In a servo motor's optical encoder, a glass code disc (26 mm outside, 10.1 mm bore, 1 mm thick) has to turn with the shaft at up to 5000 rpm, with its front face 1.2 mm in front of the end of a 6 h6 shaft stub that has an M2.5 thread in its centre. The part between disc and stub is needed 50,000 times a year. The disc is shifted until its tracks run true to 0.005 mm and then glued, at any angle to the shaft; in front of it lies a circuit board whose surface is 3.3 mm in front of the stub's end and whose straight edge passes 6 mm from the axis, and another board lies 7 mm behind the stub's end.

All faces are round and share one axis, so the hub is turned from 6061-T6 bar, which also keeps it light.

Its 6.01 H7 bore slides on the stub and ends at a floor 2 mm thick. An M2.5 screw through the floor clamps it against the stub's end. That one face sets the disc's height, and friction is enough since only a glass disc hangs on it. There is no key, because any angle will do.

The disc lies on a 13 mm flange, 5.8 mm from the hub's front end, with the seat held to 0.05 mm. The flange is only 1 mm thick and stays 1.1 mm clear of the board in front. Below it the body is 10 mm across, which clears the board's edge by 1 mm.

The 10 mm spigot through the disc leaves 0.1 mm of play in diameter. The disc needs this play to be trued before the glue is cured.

The model, in build123d:

```python
"""Disc hub. Its screw clamps it on the stub's end at any angle; the encoder learns its zero at the final test.

Z points to the rear from the hub's front end, so the stub's end lies at z = 7.
DISC_UP and HUB_UP count from the back face of the motor's rear bracket, 9.5 in front of the stub's end.
"""

from build123d import *

M25_HOLE = 2.8
STUB_D = 6
DISC_UP = 8.3
HUB_D, HUB_FLANGE_D, HUB_UP, HUB_LONG, HUB_END = 10, 13, 2.5, 9, 2
HUB_BORE = STUB_D + 0.01


def profile(*points):
    """A half section to revolve about Z, from its corners (radius, z); a third number rounds that corner."""
    with BuildSketch(Plane.XZ) as sketch:
        Polygon(*[corner[:2] for corner in points], align=None)
        for x, z, r in (corner for corner in points if len(corner) == 3):
            fillet(sketch.vertices().sort_by_distance((x, z, 0))[0], r)
    return sketch.sketch


bore, r, flange, seat = HUB_BORE / 2, HUB_D / 2, HUB_FLANGE_D / 2, DISC_UP - HUB_UP
with BuildPart() as part:
    revolve(profile((bore + 0.3, 0), (r, 0), (r, seat - 1), (flange, seat - 1), (flange, seat), (r, seat), (r, HUB_LONG - 0.3), (r - 0.3, HUB_LONG), (M25_HOLE / 2, HUB_LONG),
                    (M25_HOLE / 2, HUB_LONG - HUB_END), (bore, HUB_LONG - HUB_END), (bore, 0.3)), Axis.Z)

result = part.part
```
